This cover closes the rear of a servo motor over its angle sensor. Datum: the rear shield's face, z = 0, on the shaft's axis; x points to the lead side.

- Shield: pilot 65.0 diameter, 4.8 high, with a 2 mm cord O-ring to seal on. The body is 80 square, its corners notched from 26 off each centre line for M6 tools; keep the notches free.
- Round each tie bolt the shield's edge is set back 1.45, down to the housing at z = -2.5; cover that step.
- Tie bolt heads, 7 x 4 high, at (21, 35) and quarter turns.
- M3 threads at (35, 21) and quarter turns, starting at z = -2.5, 8 deep.
- Sensor board and wire loop: 60 diameter, up to z = 20.
- On the flat at x = 40, a 20 x 21 lead outlet centred at z = 11.8, with 2.2 tapping screws at (y, z) = (7.3, 17.3) and (-7.3, 6.3). An 8.2 x 4.2 plug passes under it.
- Up to 110 °C inside; dust and splashes outside.
- At most 30 high; 30,000 yearly.

Heat and thin walls point to moulded PA6-GF30. The cover is 22.5 mm high with 1.3 mm outer walls and 0.6° of draft.

A square shell cannot seal on a round pilot, so a second, round wall of 65.3 bore stands inside it and squeezes the O-ring. Pockets between the two walls keep sections thin and leave room for the tie bolts' heads.

The four screws stand on steps at z = 15.5, below the roof, so M3 x 25 reaches 7 mm into the threads. Short skirts, 2.3 long, reach forward over the shield's set-back edges.

On the lead side a flat seat carries the outlet. Its window is 9.4 x 5.4, so the plug passes. Two pockets, 5.8 deep, thin the solid wall there, beside 1.75 pilot holes. One slide forms seat, window, pockets and holes. The roof's inner corners have a 0.65 radius.

CAD program (FreeCAD, mm):

```python
"""Encoder cover. Here z runs from the face of the motor's front flange, so the brief's datum, the rear shield's face, lies at z = 83.5 (SHIELD_END)."""

import math
import FreeCAD as App
import Part
from FreeCAD import Vector

FRAME = 80
MOULD_DRAFT = 0.6
LOBE_X, LOBE_R, NOTCH_R = 26, 2.5, 5.8  # half of a flat, its corner, and the root of the corner notch, which clears an M6 head on its 11 washer
LOBE_SCREW = (21, 35)  # tie bolts pass one lobe of each flat, cover screws the other
M3_CLEAR = 3.4
TAPPING_PILOT = 1.75
ORING_LAND = 0.8
SHIELD_END = 83.5
COVER_BORE = 65.3
COVER_PILOT_H = 4.8
COVER_END, COVER_STEP, COVER_WALL, STEP_X = 106, 99, 1.3, 16.5
SKIRT_X = 17
SKIRT_Y = 31
SKIRT_L = 2.3
ENCODER_OUTLET, ENCODER_OUTLET_Z, ENCODER_SCREWS = (20, 21, 12, 1.5, 2, 3), 95.3, [(-5.5, 7.3), (5.5, -7.3)]
COVER_FILLET = COVER_WALL / 2
ENCODER_WINDOW, PILOT_DEPTH = (9.4, 5.4), 7.3  # the signal plug passes the window
SEAT_POCKET, SEAT_POCKET_AT = (9, 4, 5.8), (-2.5, 6.2)  # two pockets thin the wall behind the outlet


def tan(degrees):
    return math.tan(math.radians(degrees))


def turned(point, degrees):
    """A point (x, y, and perhaps a corner radius) turned about the origin."""
    c, s = math.cos(math.radians(degrees)), math.sin(math.radians(degrees))
    return (point[0] * c - point[1] * s, point[0] * s + point[1] * c, *point[2:])


def fourfold(points):
    return [turned(p, 90 * k) for k in range(4) for p in points]


COVER_SCREWS = fourfold([LOBE_SCREW[::-1]])


def outline(corners, z, inset=0.0):
    """A closed wire at z from corners (x, y), or (x, y, radius) where they are round, drawn in by the inset."""
    clockwise = sum(a[0] * b[1] - a[1] * b[0] for a, b in zip(corners, corners[1:] + corners[:1])) < 0
    if clockwise:
        corners = corners[::-1]
    points = [Vector(c[0], c[1], z) for c in corners]
    bends = []
    for i, corner in enumerate(corners):
        before = (points[i] - points[i - 1]).normalize()
        after = (points[(i + 1) % len(points)] - points[i]).normalize()
        half = before.getAngle(after) / 2
        side = 1 if before.cross(after).z > 0 else -1  # -1 where the corner is hollow
        bisector = (after - before).normalize()
        point = points[i] + bisector * (side * inset / math.cos(half))
        radius = corner[2] - side * inset if len(corner) > 2 else 0
        reach = radius * math.tan(half)
        middle = point + bisector * (radius / math.cos(half) - radius)
        bends.append((point - before * reach, middle, point + after * reach, radius))
    edges = []
    for (start, middle, end, radius), following in zip(bends, bends[1:] + bends[:1]):
        if radius:
            edges.append(Part.Arc(start, middle, end).toShape())
        edges.append(Part.LineSegment(end, following[0]).toShape())
    return Part.Wire(edges)


def drafted(corners, z, height, degrees):
    """An outline drawn out from z, its sides leaning in by the draft."""
    foot = outline(corners, z)
    top = outline(corners, z + height, abs(height) * tan(degrees))
    return Part.makeLoft([foot, top], True, True)


def edges_at(shape, z):
    return [e for e in shape.Edges if abs(e.CenterOfMass.z - z) < 1e-4]


def body_corners(inset=0.0):
    """The motor's section: a square with notched corners."""
    flat, lobe = FRAME / 2 - inset, LOBE_X - inset
    return fourfold([(flat, lobe, LOBE_R - inset), (lobe, lobe, NOTCH_R + inset), (lobe, flat, LOBE_R - inset)])


def cover_room():
    """A round room, sealed on the shield's pilot, and the pockets between its wall and the outer one."""
    depth, bore, boss = COVER_END - COVER_WALL - SHIELD_END, COVER_BORE / 2, M3_CLEAR / 2 + COVER_WALL + 0.2
    lean, wall, (y, x) = depth * tan(MOULD_DRAFT), bore + COVER_WALL + 0.2, LOBE_SCREW
    screw = [(FRAME, y - boss), (x - boss, y - boss, boss - 0.5), (x - boss, LOBE_X + 2), (FRAME, LOBE_X + 2)]
    step = [(FRAME, STEP_X - COVER_WALL), (FRAME / 4, STEP_X - COVER_WALL), (FRAME / 4, LOBE_X + 2 + COVER_WALL), (FRAME, LOBE_X + 2 + COVER_WALL)]
    seat = [(FRAME, -ENCODER_OUTLET[1] / 2), (FRAME / 4, -ENCODER_OUTLET[1] / 2), (FRAME / 4, ENCODER_OUTLET[1] / 2), (FRAME, ENCODER_OUTLET[1] / 2)]
    pockets = drafted(body_corners(COVER_WALL), SHIELD_END, depth, MOULD_DRAFT)
    pockets = pockets.cut(Part.makeCone(wall, wall + lean, depth, Vector(0, 0, SHIELD_END)))
    for corners, foot in [(seat, SHIELD_END)] + [([turned(p, 90 * k) for p in shape], z) for shape, z in ((screw, SHIELD_END), (step, COVER_STEP - COVER_WALL)) for k in range(4)]:
        pockets = pockets.cut(drafted(corners, COVER_END, foot - COVER_END, MOULD_DRAFT))
    top = SHIELD_END + COVER_PILOT_H
    profile = [(bore + 0.5, SHIELD_END), (bore + 0.05, SHIELD_END + ORING_LAND), (bore - 0.05, top), (bore - 2 * lean, SHIELD_END + depth)]
    cones = [Part.makeCone(r0, r1, z1 - z0, Vector(0, 0, z0)) for (r0, z0), (r1, z1) in zip(profile, profile[1:])]
    room = pockets.fuse(cones[0].multiFuse(cones[1:])).removeSplitter()
    return room.makeFillet(COVER_FILLET, edges_at(room, SHIELD_END + depth))


def rounded(x, y, length, width, radius):
    """The corners of a rounded rectangle about (x, y)."""
    return [(x + i * length / 2, y + j * width / 2, radius) for i, j in ((-1, -1), (1, -1), (1, 1), (-1, 1))]


def seat_cores():
    """The encoder outlet's window and pilot holes, and two pockets that thin the wall there."""
    cores = [drafted(rounded(0, ENCODER_OUTLET_Z, *ENCODER_WINDOW, 1), FRAME / 2, (COVER_BORE - FRAME) / 2 - 1, MOULD_DRAFT)]
    for side in (-1, 1):
        pocket = rounded(side * SEAT_POCKET_AT[0], ENCODER_OUTLET_Z + side * SEAT_POCKET_AT[1], *SEAT_POCKET[:2], 1)
        cores.append(drafted(pocket, FRAME / 2, -SEAT_POCKET[2], 1))
    for x, y in ENCODER_SCREWS:
        cores.append(Part.makeCylinder(TAPPING_PILOT / 2, PILOT_DEPTH, Vector(y, ENCODER_OUTLET_Z - x, FRAME / 2 - PILOT_DEPTH)))
    # drawn in y and z, with x as the height
    return [core.rotated(Vector(0, 0, 0), Vector(1, 1, 1), 120) for core in cores]


flat = FRAME / 2
skirt = [(SKIRT_X, flat), (LOBE_X, flat, LOBE_R), (LOBE_X, SKIRT_Y + 1), (LOBE_X - COVER_WALL, SKIRT_Y + 1), (LOBE_X - COVER_WALL, flat - COVER_WALL, LOBE_R - COVER_WALL), (SKIRT_X, flat - COVER_WALL)]
cover = drafted(body_corners(), SHIELD_END, COVER_END - SHIELD_END, MOULD_DRAFT)
cover = cover.makeFillet(1, edges_at(cover, COVER_END))
inner = LOBE_SCREW[1] - 4.5
step = [(FRAME, STEP_X), (inner, STEP_X, 2), (LOBE_X - 0.5, LOBE_X + 2), (FRAME, LOBE_X + 2)]
for k in range(4):
    cover = cover.cut(drafted([turned(p, 90 * k) for p in step], COVER_END + 0.5, COVER_STEP - COVER_END - 0.5, 1))
    cover = cover.fuse(Part.Face(outline([turned(p, 90 * k) for p in skirt], SHIELD_END)).extrude(Vector(0, 0, -SKIRT_L)))
length, width = ENCODER_OUTLET[:2]
seat = Part.makeBox(1, width, ENCODER_OUTLET_Z + length / 2 - SHIELD_END, Vector(flat - 1, -width / 2, SHIELD_END))  # the outlet's seat
cover = cover.fuse(seat).removeSplitter()
cover = cover.cut(cover_room())
for x, y in COVER_SCREWS:
    cover = cover.cut(Part.makeCone(M3_CLEAR / 2 + 0.2, M3_CLEAR / 2, COVER_STEP - SHIELD_END, Vector(x, y, SHIELD_END)))
for core in seat_cores():
    cover = cover.cut(core)

result = cover.removeSplitter()
Part.show(result)
```
